When a door is shut, this small lever must rise behind the latch bolt so that a blade can't push it back. Measured from the knob axis along the bolt, with y up, it swings 10 degrees on a 2.5 mm pin at 34.3 mm, y = -5.6 mm, between lugs 9.6 mm apart, in a tube of 11.1 mm radius; the bolt's stem ends at 49 mm with its lower edge at y = -1.6 mm, 1.1 to 3.1 mm to one side, and may push with 100 N, while 2.8 to 4.5 mm to the other side a finger holds the lever down to y = -2.5 mm when the door is open. A spring 3.5 mm across and 3.5 mm long when pressed stands on the tube's wall below, centred at 40.5 mm, and must stay put during assembly; 100,000 are needed a year.

The lever has one outline across its whole width, so it is pressed from steel powder, sintered and hardened for the rubbing at its tooth. A width of 9.2 mm fits between the lugs and reaches both the stem on one side and the finger on the other.

The tooth spans 46.7 to 48.4 mm with its crest at y = -2.5 mm, so held down it passes under the stem. Raised 10 degrees, it stands about 1.5 mm above the stem's lower edge. The blade's push then acts along a line above the pivot, which lifts the tooth instead of dropping it.

The belly is deepened to y = -9.3 mm around the spring, for a drilled 4 mm pocket that keeps the spring in place while the works slide into the tube. The pivot hole is 2.7 mm, free on its pin. A black finish completes it.

The model, in CadQuery:

```python
"""Deadlock dog."""

from math import radians, sqrt, tan
import cadquery as cq

CASE_D = 24.6
CASE_T = 1.2
TAIL_HALF = 2.5
PIVOT_Z = 34.3
PIVOT_Y = -5.6
PIVOT_D = 2.5
DEADLOCK_W = 9.2
TOOTH = (46.7, 48.4)
DEADLOCK_SPRING_Z = 40.5
DEADLOCK_BELLY = -9.3
DEADLOCK_POCKET = 4
CASE_BORE = CASE_D - 2 * CASE_T
SMALL_D, SMALL_L = 3.5, 3.5
DEADLOCK_SEAT = SMALL_L - sqrt(CASE_BORE ** 2 - SMALL_D ** 2) / 2


def point(d):
    """The height of a 118 degree drill's point."""
    return d / 2 / tan(radians(59))


(back, front), crest, z = TOOTH, -TAIL_HALF, DEADLOCK_SPRING_Z

part = (
    cq.Workplane("XY")
    .polyline([
        (PIVOT_Z, PIVOT_Y + 1), (back - 2, PIVOT_Y + 1), (back, crest), (front, crest), (front, PIVOT_Y - 1.5),
        (z + 3.2, DEADLOCK_BELLY), (z - 3.2, DEADLOCK_BELLY), (PIVOT_Z, PIVOT_Y - 2.8),
    ])
    .close()
    .extrude(DEADLOCK_W / 2, both=True)
    .edges("|Z and (not <X) and (not >Y)").fillet(1)
    .edges("|Z and >Y").fillet(0.2)
)

pivot = cq.Workplane("XY", origin=(PIVOT_Z, PIVOT_Y, 0))
part = (
    part.union(pivot.circle(2.8).extrude(DEADLOCK_W / 2, both=True))
    .edges("|Z")
    .edges(cq.selectors.NearestToPointSelector((PIVOT_Z + 2.8, PIVOT_Y + 1, 0)))
    .fillet(1.5)
    .cut(pivot.circle(PIVOT_D / 2 + 0.1).extrude(DEADLOCK_W, both=True))
)

# the pocket holds the spring while the works slide into the case
pocket = (
    cq.Workplane("XY", origin=(z, DEADLOCK_SEAT + point(DEADLOCK_POCKET), 0))
    .polyline([
        (0, 0), (DEADLOCK_POCKET / 2, -point(DEADLOCK_POCKET)),
        (DEADLOCK_POCKET / 2, -DEADLOCK_W), (0, -DEADLOCK_W),
    ])
    .close()
    .revolve(360, (0, 0, 0), (0, 1, 0))
)

result = part.cut(pocket)
```
